Carry a stepper motor above a vertical ball screw, on two walls that end 70 mm above the head plate. The walls are 66 mm wide. From the screw's axis, the rear one stands 40 to 55 mm behind and the front one 17 to 29 mm ahead.

The motor is 60 mm square. Its pilot is 38.1 mm in diameter and 1.6 high, and its 7 mm flange has M5 holes on a 47.14 mm square. The 8 mm shaft reaches 20.6 mm from the motor's face. The screw's end is 58 mm above the head plate, and the two shafts must not touch. A 25 mm coupling, already on the motor, has to go in from above.

The motor gives 3 N m and weighs 1.4 kg. It must be true to the walls. Quantity: one a year.

Thickness comes from the shafts. With 12 mm, the motor's face is 82 mm up and its shaft ends at 61.4, so 3.4 mm remains to the screw. That is also enough thread for M5: the screws enter 9 mm.

The plate is 66 x 84, just covering both walls, milled from 6061-T6. A 38.2 mm bore centres the pilot with 0.1 mm of play and lets the 25 mm coupling through. The motor's face, the bore and all the screw holes are cut in one set-up, with the milled underside down on parallels. The underside lies on the walls, so this keeps the motor square to them and centred.

Four M4 screws hold the plate to the walls. The front pair lies under the motor's flange, so the heads are countersunk. The load asks little: 3 N m on four screws, each 37 mm from the middle of their pattern, is about 20 N each.

The part in build123d (millimetres):

```python
"""Tower top: the plate that carries the motor.

Its underside lies on z = 0, 70 above the head plate. The screw's axis is at x = y = 0, and the front is toward +y."""

import math
from collections import defaultdict, namedtuple
from build123d import *

EX, EY, EZ = Vector(1, 0, 0), Vector(0, 1, 0), Vector(0, 0, 1)
SIDES = (-1, 1)
UNDER = (Align.CENTER, Align.CENTER, Align.MAX)
PITCH = {2: 0.4, 3: 0.5, 4: 0.7, 5: 0.8, 6: 1, 8: 1.25, 12: 1.75}
TAP_DRILL = {2: 1.6, 3: 2.5, 4: 3.3, 5: 4.2, 6: 5, 8: 6.8, 12: 10.2}
CLEARANCE = {2: 2.4, 3: 3.4, 4: 4.5, 5: 5.5, 6: 6.6, 8: 9, 12: 13.5}
COUNTERBORE = {3: 6, 4: 8, 5: 10, 6: 11, 8: 15}
SUNK_HEAD = 2.24  # a countersunk head's diameter, in thread diameters
LEAD_IN = 0.5  # chamfer at the mouth of each seat
DRILL_POINT = 0.3  # a 118 degree point's length, in diameters
REAM_STOCK, REAM_ROOM = 0.2, 1  # what the reamer takes; how far a dowel's hole goes past its pin, and the drill past the reamer
CELL = 45
Guide = namedtuple("Guide", "width height waist pitch screw hole head sink top gap block_w block_l steel_l along across deep")
GUIDE_20 = Guide(20, 17.5, 14.6, 60, 5, 6, 9.5, 8.5, 30, 4.6, 44, 77.5, 50.5, 36, 32, 6)
GUIDE_30 = Guide(28, 26, 20.5, 80, 8, 9, 14, 12, 45, 6, 60, 120.4, 93, 60, 40, 10)
BED_L, BED_CLEAR = 1200, 600  # the machine bed's length, and the clear width between its side beams
BED_W = BED_CLEAR + 2 * CELL
BED_UNDER = 45
BED_TOP = BED_UNDER + 2 * CELL
END_T = 10
GANTRY_X = -409
PLATE_T, PLATE_W = 15, 120
CHEEK_W = 190
CHEEK_H = 420
CHEEK_T = 20
CHEEK_IN = BED_W / 2 + GUIDE_20.top
CHEEK_OUT = CHEEK_IN + CHEEK_T
CHEEK_REAR = GANTRY_X - CHEEK_W / 2
BEAM_UNDER = BED_TOP + 200
BEAM_TOP = BEAM_UNDER + PLATE_W
BEAM_FACE = CHEEK_REAR + PLATE_T
CHEEK_UNDER = BEAM_TOP - CHEEK_H
CARRIAGE_Y = -265
A_REAR = BEAM_FACE + GUIDE_30.top
B_REAR = A_REAR + PLATE_T
B_FACE = B_REAR + PLATE_T
C_REAR = B_FACE + GUIDE_20.top
A_UNDER, A_H = 325, 420
A_TOP = A_UNDER + A_H
HEAD_TOP = A_TOP + PLATE_T
X_HOUSING_H, HOUSING_H = 27, 22  # centre heights
X_SCREW_Z = CHEEK_UNDER + X_HOUSING_H
Y_SCREW_X, Y_SCREW_Z = A_REAR - HOUSING_H, BEAM_TOP - 40
Z_SCREW_X = C_REAR - HOUSING_H
MOTOR_FLANGE = 7
MOTOR_HOLES = 47.14
PILOT_BORE = 38.2
MOUNT_L, MOUNT_GAP, MOUNT_LOW, MOUNT_HIGH, MOTOR_PLATE_T, MOUNT_SCREW = 72, 48, 35, 31, 10, 18
MOUNT_W, LEG_L = MOUNT_GAP + 2 * PLATE_T, MOUNT_L - MOTOR_PLATE_T
TOWER_H = 70
TOWER_W = 66
TOWER_T = 12
TOWER_REAR = 55
TOWER_FRONT = 29


def facing(at, out, along=None):
    """A place at a point, with its z along out and its x along along."""
    return Location(Plane(origin=at, x_dir=along, z_dir=out))


DRIVE_AT = {"X": facing((BED_L / 2 + END_T, 0, X_SCREW_Z), EX, EY),
            "Y": facing((Y_SCREW_X, -CHEEK_OUT, Y_SCREW_Z), -EY, -EZ),
            "Z": facing((Z_SCREW_X, CARRIAGE_Y, HEAD_TOP), EZ, -EY)}
MOTOR_FACE = {"X": MOUNT_L, "Y": MOUNT_L, "Z": TOWER_H + TOWER_T}
MOTOR_AT = {a: DRIVE_AT[a] * facing((0, 0, MOTOR_FACE[a]), -EZ, along) for a, along in (("X", -EX), ("Y", EY), ("Z", -EY))}
MOTOR_PLATE_AT = {a: DRIVE_AT[a] * Pos(0, 0, LEG_L) for a in "XY"}
TOWER_TOP_AT = DRIVE_AT["Z"] * Pos(0, 0, TOWER_H)
Screws = namedtuple("Screws", "d length grip places sink head play locked", defaults=(0, "Cap", 0, False))
Drilling = namedtuple("Drilling", "kind d at out depth sink play", defaults=(0, 0))


def on(places, points, out=EZ):
    """Screw places at points of each of the places."""
    return [place * facing(point, out) for place in (places if isinstance(places, list) else [places]) for point in points]


MOTOR_SCREWS = {a: Screws(5, 16, MOTOR_FLANGE, on(MOTOR_AT[a], [(e * MOTOR_HOLES / 2, s * MOTOR_HOLES / 2, -MOTOR_FLANGE) for e in SIDES for s in SIDES], -EZ)) for a in "XYZ"}
MOTOR_PLATE_SCREWS = {a: Screws(4, 20, MOTOR_PLATE_T, on(MOTOR_PLATE_AT[a], [(s * (MOUNT_W - PLATE_T) / 2, (MOUNT_HIGH - MOUNT_LOW) / 2 + e * MOUNT_SCREW, MOTOR_PLATE_T) for s in SIDES for e in SIDES]), 0, "Countersunk") for a in "XY"}
TOWER_WALLS = (PLATE_T / 2 - TOWER_REAR, TOWER_FRONT - TOWER_T / 2)
MOTOR_PLATE_SCREWS["Z"] = Screws(4, 20, TOWER_T, on(TOWER_TOP_AT, [(s * 12, y, TOWER_T) for y in TOWER_WALLS for s in SIDES]), 0, "Countersunk")


def entries(piece_at, screws, below, pick=slice(None)):
    """Where the screws' axes lie in a piece's own coordinates, so far below their places."""
    planes = [Plane(piece_at.inverse() * place * Pos(0, 0, -below)) for place in screws.places[pick]]
    return [(tuple(round(v, 3) + 0 for v in plane.origin), tuple(round(v) for v in plane.z_dir)) for plane in planes]


def passing(piece_at, *joints):
    """The holes that screws pass through."""
    kind = lambda screws: "countersunk" if screws.head == "Countersunk" else "counterbored" if screws.sink else "plain"
    return [Drilling(kind(screws), screws.d, at, out, screws.grip, screws.sink, screws.play) for screws in joints for at, out in entries(piece_at, screws, 0)]


def tapping(piece_at, *joints, through=0, pick=slice(None)):
    """The threads that screws go into: through a wall of that thickness, or blind and 1.5 pitches past the tip."""
    depth = lambda screws: through or math.ceil(screws.length + screws.sink - screws.grip + 1.5 * PITCH[screws.d])
    return [Drilling("tapped through" if through else "tapped", screws.d, at, out, depth(screws)) for screws in joints for at, out in entries(piece_at, screws, screws.grip, pick)]


def clearance(hole):
    return hole.d + hole.play if hole.play else CLEARANCE[hole.d]


def drill_depth(hole):
    return hole.depth + 2 * PITCH[hole.d]


def drill(holes):
    """Cuts a table of holes into the part that is being built."""
    alike = defaultdict(list)
    for hole in holes:
        alike[hole._replace(at=None, out=None)].append(facing(hole.at, hole.out))
    for hole, places in alike.items():
        with Locations(*places):
            if hole.kind == "plain":
                Hole(clearance(hole) / 2, hole.depth)
            elif hole.kind == "counterbored":
                CounterBoreHole(clearance(hole) / 2, COUNTERBORE[hole.d] / 2, hole.sink, hole.depth)
            elif hole.kind == "countersunk":
                CounterSinkHole(clearance(hole) / 2, SUNK_HEAD * hole.d / 2, hole.depth, 90)
            elif hole.kind in ("seat", "blind", "reamed"):
                CounterSinkHole((hole.d + hole.play) / 2, hole.d / 2 + LEAD_IN, hole.depth, 90)
                if hole.kind != "seat":
                    d, depth = (hole.d - REAM_STOCK, hole.depth + REAM_ROOM) if hole.kind == "reamed" else (hole.d, hole.depth)
                    Hole(d / 2, depth)
                    with Locations((0, 0, -depth)):
                        Cone(0, d / 2, DRILL_POINT * d, align=UNDER, mode=Mode.SUBTRACT)
            else:
                Hole(hole.d / 2, hole.depth)
                if hole.kind == "tapped":
                    Hole(TAP_DRILL[hole.d] / 2, drill_depth(hole))


def outline(*corners):
    """A sketch through corners (x, y) or (x, y, radius)."""
    with BuildSketch() as sketch:
        Polygon(*[c[:2] for c in corners], align=None)
        for x, y, radius in (c for c in corners if len(c) == 3):
            fillet(sketch.vertices().sort_by_distance((x, y, 0))[0], radius)
    return sketch.sketch


def oblong(x0, x1, y0, y1):
    return outline((x0, y0), (x1, y0), (x1, y1), (x0, y1))


def tower_top_outline():
    return oblong(-TOWER_W / 2, TOWER_W / 2, -TOWER_REAR, TOWER_FRONT)


def motor_seat_holes(at, axis, thick):
    return passing(at, MOTOR_PLATE_SCREWS[axis]) + tapping(at, MOTOR_SCREWS[axis], through=thick) + [Drilling("seat", PILOT_BORE, (0, 0, thick), (0, 0, 1), thick)]


TOWER_TOP_HOLES = motor_seat_holes(TOWER_TOP_AT, "Z", TOWER_T)

with BuildPart() as plate:
    extrude(tower_top_outline(), amount=TOWER_T)
    drill(TOWER_TOP_HOLES)

result = plate.part
```
